- Job: hold the driven end of a ball screw on a linear module, along its axis and across it.
- Datum: middle of the module base's back; x across, y outward, z = 0 on the block's inner face.
- Base: 100 mm wide, seat at y = 11, M5 threads at x = ±43, 5 mm dowels at x = -33 and -4.
- Screw axis at x = 22, y = 33. Two 6001 bearings side by side, 28 × 16 mm in all, go in from outside under a cap with four M4 at ±14 mm.
- A 24 mm V-ring runs on the inner face round the 16 mm screw, which steps down to 12 mm at the bearings.
- Two 15 mm buffers with M4 studs at (±26, 62.5) face the slide.
- A guard post, M6, stands outside at (-26, 33).
- A carrier passes over at y = 75; the M6 button heads under it reach down to y = 71.7.
- Axial load 1,000 N, both ways. Rain.
- Four a year.

The bearing seat must be square to the base and at a true height, so the block is milled from 6061: 100 mm wide, 20 mm thick, from y = 11 to 70. That leaves 5 mm under the passing carrier, and 1.7 mm under its screw heads.

The 28 mm seat is 16 mm deep, exactly two bearings, and ends at a 4 mm lip. Lip and cap hold the outer rings both ways. At 1,000 N the lip's shear is 1,000 / (π × 28 × 4) = 3 MPa. A 0.5 mm lead-in starts the bearings straight.

The mouth in the lip is 19 mm wide. It clears the 16 mm screw and leaves a flat ring for the V-ring's edge.

Two dowel holes fix the place, so the M5 screws only clamp. Their heads sink 18 mm, which lets 50 mm screws reach 9 mm into the base. Threads for buffers, cap and guard post are cut in the same block, so no extra brackets are needed.

The part in build123d (millimetres):

```python
"""Fixed block."""

from build123d import *

Y = Vector(0, 1, 0)
Z = Vector(0, 0, 1)
SIDES = (-1, 1)
PITCH = {3: 0.5, 4: 0.7, 5: 0.8, 6: 1, 8: 1.25, 10: 1.5, 12: 1.75}  # ISO 261 coarse threads
CLEAR = {3: 3.4, 4: 4.5, 5: 5.5, 6: 6.6, 8: 9, 10: 11, 12: 13.5}  # ISO 273 medium holes
CAP_HEAD = {3: 5.5, 4: 7, 5: 8.5, 6: 10, 8: 13, 12: 18}  # ISO 4762
LEAD_IN = 0.5  # chamfer at the mouth of a seat
BASE_W = 100
BASE_FLOOR = 11
GUIDE_X = -26
SCREW_X = 22
SCREW_Y = 33
END_T = 20
END_TOP = 70
END_SINK = 18
END_LIP = 4
END_SCREW_X = (-43, 43)
END_MOUTH = 19
END_DOWEL_X, END_DOWEL_D, END_DOWEL_DEPTH = (-33, -4), 5, 12
CAP_SCREWS = [(SCREW_X + a * 14, SCREW_Y + b * 14) for a in SIDES for b in SIDES]
BUFFER_D = 15
END_BUFFERS = [(s * GUIDE_X, END_TOP - BUFFER_D / 2) for s in SIDES]  # the buffers here stop the slide at the end of its travel
GUARD_AT = (-26, SCREW_Y)
UP = (Align.CENTER, Align.CENTER, Align.MIN)


def facing(spot, way):
    """The place at spot whose z axis points along way."""
    return Plane(Vector(spot), z_dir=way).location


def on_z(z, spots):
    return [(x, y, z) for x, y in spots]


def block(xs, ys, zs, mode=Mode.ADD):
    with Locations((min(xs), min(ys), min(zs))):
        Box(abs(xs[1] - xs[0]), abs(ys[1] - ys[0]), abs(zs[1] - zs[0]), align=Align.MIN, mode=mode)


def about(size, middle=0):
    return middle - size / 2, middle + size / 2


def boss(spots, way, d, length, mode=Mode.ADD):
    with Locations(*[facing(spot, way) for spot in spots]):
        Cylinder(d / 2, length, align=UP, mode=mode)


def drill(spots, way, d, depth):
    boss(spots, way, d, depth, Mode.SUBTRACT)


def tap(spots, way, m, depth):
    """Blind tapped holes; the tap drill goes three pitches further."""
    drill(spots, way, m, depth)
    drill(spots, way, m - PITCH[m], depth + 3 * PITCH[m])


def counterbore(spots, way, m, through, sink):
    drill(spots, way, CLEAR[m], through)
    drill(spots, way, CAP_HEAD[m] + 1.5, sink)


def lead_in(spots, way, d):
    """Chamfers the mouths of seats of diameter d."""
    with Locations(*[facing(spot, way) for spot in spots]):
        Cone(d / 2 + LEAD_IN, d / 2, LEAD_IN, align=UP, mode=Mode.SUBTRACT)


def end_block(s, lip):
    """The bearing block at the end s of a module; its inner face lies on z = 0."""
    block(about(BASE_W), (BASE_FLOOR, END_TOP), (0, s * END_T))
    drill([(SCREW_X, SCREW_Y, s * END_T)], Z * -s, 28, END_T - lip)  # seat of the 6001 bearings
    lead_in([(SCREW_X, SCREW_Y, s * END_T)], Z * -s, 28)
    drill([(SCREW_X, SCREW_Y, 0)], Z * s, END_MOUTH, END_T)
    counterbore([(x, END_TOP, s * END_T / 2) for x in END_SCREW_X], -Y, 5, END_TOP - BASE_FLOOR, END_SINK)
    drill(on_z(0, END_BUFFERS), Z * s, 4, END_T)
    drill([(x, BASE_FLOOR, s * END_T / 2) for x in END_DOWEL_X], Y, END_DOWEL_D, END_DOWEL_DEPTH)


with BuildPart() as bearing_block:
    end_block(-1, END_LIP)
    tap(on_z(-END_T, CAP_SCREWS), Z, 4, 9)
    tap(on_z(-END_T, [GUARD_AT]), Z, 6, 11)

result = bearing_block.part
```
